This part is the fixed floor of a piezo stage that travels along x. Datum: centre of its underside, z up, in mm.

- Table below: M2 cap screws at (±15, ±22.5), driven from above.
- Aluminium frame and titanium drive, fixed at z = 6: M2 screws at (±18, ±4) and (13.2, ±4); 2.5 x 8 pins at (±18, -8.5) and (13.2, ±8.5), tops at z = 9.5.
- Two like pins at (7, ±22.5) stop the ring.
- Moving ring, 51 square, opening 47 x 38, underside z = 6: catch it within 0.1 of drop. Between x = -15 and 10.6 touch nothing above.
- Circuit board 18 x 35 x 0.8 at (-5.5, 0), top z = 3.3, sliding 0.2 along x; M1.6 screws at y = ±15; 1 mm free below its middle.
- Cable at y = 10, z = 4, leaving towards -x in a clamp 5.2 x 11 x 3; M1.6 screws at (-23.4, 7) and (-23.4, 13).
- Vacuum; 300 a year.

The frame above is aluminium, so the base is too: 6061-T6, milled from plate and lapped underneath. Both then grow alike.

The deck lies at z = 5.5, which leaves 0.5 mm under most of the moving parts. Only the pads under the fixed pieces rise to 6. They are cut in the same set-up as the pin holes, so height and position agree. Four corner pads end at 5.92 and catch the ring after 0.08 mm.

Pin holes are reamed to 2.48 mm for a press fit and end on a step at z = 1.5, which sets the pins' height. A 1.9 mm pilot runs on through and lets air out. The threaded holes go through for the same reason.

The table screws sit in counterbores 2.3 mm deep, so their 2 mm heads stay below the deck. The board rests on a ledge at 2.5, over a pocket with a 1.2 mm floor. An open channel, 7 mm wide, leads the cable to its clamp seat.

The part in CadQuery (millimetres):

```python
"""Base."""

import cadquery as cq

SIZE = 52
CORNER = 0.6
EDGE = 0.2
DECK = 5.5
FRAME_Z = 6
M1_6, M2, M3 = 1.6, 2, 3
CLEAR = {M1_6: 1.8, M2: 2.2, M3: 3.2}
CBORE_D, CBORE_DEPTH = 4.4, 2.3  # for ISO 4762 M2, depth
DOWEL_Y = 8.5
DOWEL_Z = 1.5
DOWEL_TIGHT = 2.48
DOWEL_PILOT = 1.9


def four(x, y):
    return [(i * x, j * y) for j in (-1, 1) for i in (-1, 1)]


ROW = 22.5
MOUNT_X = 15
MOUNTS = four(MOUNT_X, ROW)
LEAF_T = 0.22
LEAF_XS = (20.8, 22.2)
ISLAND_X = 18
ISLAND_L = 4
TONGUE_W = 5
TONGUE_END = LEAF_XS[-1] + LEAF_T / 2
FIX_Y = 4
ISLAND_SCREWS, ISLAND_DOWELS = four(ISLAND_X, FIX_Y), four(ISLAND_X, DOWEL_Y)[:2]
BAR_X, BAR_W = -8, 9  # the ring's cross bar
BAR_FACE = BAR_X + BAR_W / 2
STOP_X = 7
STOP_PINS = [(STOP_X, -ROW), (STOP_X, ROW)]
STACK_X = 3.8
ANCHOR_X = 9.4
ANCHOR_HOLES, ANCHOR_BORES = four(ANCHOR_X, FIX_Y)[1::2], four(ANCHOR_X, DOWEL_Y)[1::2]
FRAME_SCREWS = ISLAND_SCREWS + [(STACK_X + x, y) for x, y in ANCHOR_HOLES]
DOWELS = ISLAND_DOWELS + STOP_PINS + [(STACK_X + x, y) for x, y in ANCHOR_BORES]
HORN_L = 1
SPRING_X = ISLAND_L / 2 - ISLAND_X
RIB_W, RIB_TOP, VENT_W, VENT_FLOOR = 14, 5.8, 3, 5.3
PAD_END = ISLAND_X + ISLAND_L / 2 + 0.2
RIB_GAP = (SPRING_X + HORN_L, 10.6)  # clears cross bar and amplifier
CATCH_AT, CATCH_W, CATCH_GAP = 21.5, 4, 0.08  # pads under the ring's corners catch a push from above
BAY_X, BAY_L, BAY_W, BAY_R, LEDGE = -3.5, 23, 35.5, 2.5, 2.5
SUMP_W, SUMP_FLOOR = 24, 1.2
CHANNEL_W = 7
SCALE_L = 4
SCALE_X = BAR_FACE - SCALE_L / 2
BOARD_W = 35
BOARD_HOLES = [(0, 15), (0, -15)]
BOARD_SCREWS = [(SCALE_X + x, y) for x, y in BOARD_HOLES]
BAY_Y = (BAY_W - BOARD_W) / 2  # the board slides along the front wall until the index lies at mid travel
CABLE_Y = 10
CLAMP_L, CLAMP_W, CLAMP_R, CLAMP_PLAY = 5.2, 11, 1.5, 0.1  # two like halves keep the cable off the metal
CLAMP_X = (CLAMP_L - SIZE) / 2
CLAMP_HOLES = [(0, -3), (0, 3)]
CLAMP_SCREWS = [(CLAMP_X + x, CABLE_Y + y) for x, y in CLAMP_HOLES]
NOTCH = (2 * (CLAMP_L + CLAMP_PLAY), CLAMP_W + 2 * CLAMP_PLAY, CLAMP_R)
CHANNEL_X = BAY_X - BAY_L / 2
CHANNEL = (2 * (CHANNEL_X - CLAMP_X), CHANNEL_W, CLAMP_R)


def level(z):
    return cq.Workplane("XY", origin=(0, 0, z))


base = (
    level(0)
    .rect(SIZE, SIZE)
    .extrude(DECK)
    .edges("|Z")
    .fillet(CORNER)
    .faces("<Z")
    .edges()
    .chamfer(EDGE)
)
# The rib's pads carry the islands and the anchor; its ends clear the ring
base = (
    base.union(level(DECK).rect(SIZE, RIB_W).extrude(RIB_TOP - DECK))
    .union(level(RIB_TOP).rect(2 * PAD_END, RIB_W).extrude(FRAME_Z - RIB_TOP))
    .union(level(RIB_TOP).rect(2 * TONGUE_END, TONGUE_W).extrude(FRAME_Z - RIB_TOP))
    .cut(
        level(DECK)
        .center(sum(RIB_GAP) / 2, 0)
        .rect(RIB_GAP[1] - RIB_GAP[0], RIB_W)
        .extrude(FRAME_Z)
    )
    .cut(
        level(VENT_FLOOR)
        .pushPoints(four(SIZE / 2, FIX_Y))
        .slot2D(SIZE - 2 * ISLAND_X + VENT_W, VENT_W)
        .extrude(FRAME_Z)
    )
    .union(
        level(DECK)
        .pushPoints(four(CATCH_AT, CATCH_AT))
        .rect(CATCH_W, CATCH_W)
        .extrude(FRAME_Z - CATCH_GAP - DECK)
    )
)
# Board bay, room under the board, cable channel, clamp seat
for floor, at, (length, width, radius) in [
    (LEDGE, (BAY_X, BAY_Y), (BAY_L, BAY_W, BAY_R)),
    (SUMP_FLOOR, (BAY_X, 0), (BAY_L, SUMP_W, BAY_R)),
    (LEDGE, (CHANNEL_X, CABLE_Y), CHANNEL),
    (LEDGE, (-SIZE / 2, CABLE_Y), NOTCH),
]:
    base = base.cut(
        level(floor)
        .center(*at)
        .rect(length, width)
        .extrude(FRAME_Z)
        .edges("|Z")
        .fillet(radius)
    )
# Mounting holes for ISO 4762 M2 on 30 x 45
base = (
    base.copyWorkplane(level(DECK))
    .pushPoints(MOUNTS)
    .cboreHole(CLEAR[M2], CBORE_D, CBORE_DEPTH)
)
base = base.copyWorkplane(level(FRAME_Z)).pushPoints(FRAME_SCREWS).hole(M2)
base = (
    base.copyWorkplane(level(DECK))
    .pushPoints(DOWELS)
    .cboreHole(DOWEL_PILOT, DOWEL_TIGHT, DECK - DOWEL_Z)
)
base = base.copyWorkplane(level(FRAME_Z)).pushPoints(BOARD_SCREWS + CLAMP_SCREWS).hole(M1_6)

result = base
```
